- A steel table plate, 15 mm thick and about 255 kg with its load, is wheeled over the shop floor when it is off its machine. Each of its four rollers needs an axle.
- Datum: roller centre, 6 mm below the plate's underside.
- Roller: 88 mm diameter, 24 mm wide, bore 16.1 mm. It turns in a window of the plate, 26 mm wide along the axle.
- The plate has M6 threads on the axle's line, 28 mm to either side of the centre.
- On an uneven floor two rollers carry everything: 1,250 N each.
- Slow, occasional use; dry floor.
- 120 a year.

A roller that turns by hand now and then needs no bearing, so its 16.1 mm bore runs straight on 16 mm bright bar. C45 is sawn to 76 mm, which leaves 10 mm beyond each screw.

From 12.5 mm outward, each end has a flat milled 6 mm above the axis. The flats lie against the plate's underside and set the roller's height. The floor pushes the axle up into the plate, so the screws only keep it in place and don't carry the load.

Between the window's edges 26 mm is free. With 1,250 N in the middle, bending is 1,250 × 26/4 = 8.1 N m, or 20 MPa in a 16 mm bar.

Seats 11 mm wide are milled from below for the heads of two M6 screws, with 12 mm of steel under them. The window's edges keep the roller in place sideways, so the axle needs no collar. Blackening is enough for a dry floor.

The part in FreeCAD (millimetres):

```python
"""Roller axle. Along x; the flats at its ends lie against the plate."""

import FreeCAD as App
import Part
from FreeCAD import Vector

CLEAR = {3: 3.4, 4: 4.5, 5: 5.5, 6: 6.6, 8: 9, 10: 11, 12: 13.5, 16: 17.5, 20: 22}
SPOT = {3: 6.5, 4: 8, 5: 10, 6: 11, 8: 15, 10: 18, 12: 20, 16: 26, 20: 34}
ROLLER = dict(d=88, wide=24, axle=16, span=76, screws=56, flat=6)  # the plate runs on them when it is off the cell
X, Z = Vector(1, 0, 0), Vector(0, 0, 1)


def spotted(points, m, depth, above):
    """Screw holes under a flat seat for the head, which lies at z = 0."""
    tools = []
    for x, y in points:
        tools.append(Part.makeCylinder(CLEAR[m] / 2, depth + above, Vector(x, y, -depth)))
        # the seam is turned to the side, where it falls outside the axle
        seat = Part.makeCylinder(SPOT[m] / 2, above, Vector(x, y, 0))
        seat.rotate(Vector(x, y, 0), Z, 90)
        tools.append(seat)
    return tools


axle = Part.makeCylinder(ROLLER["axle"] / 2, ROLLER["span"], Vector(-ROLLER["span"] / 2, 0, 0), X)

inner = ROLLER["wide"] / 2 + 0.5
length = ROLLER["span"] - inner
for x in (-ROLLER["span"], inner):
    axle = axle.cut(Part.makeBox(length, 20, 10 - ROLLER["flat"], Vector(x, -10, ROLLER["flat"])))

# the screw heads sit on the underside
under = App.Placement(Vector(0, 0, -ROLLER["flat"]), App.Rotation(X, 180))
screws = [(-ROLLER["screws"] / 2, 0), (ROLLER["screws"] / 2, 0)]
for tool in spotted(screws, 6, 20, 5):
    axle = axle.cut(tool.transformed(under.toMatrix()))

result = axle
Part.show(result)
```
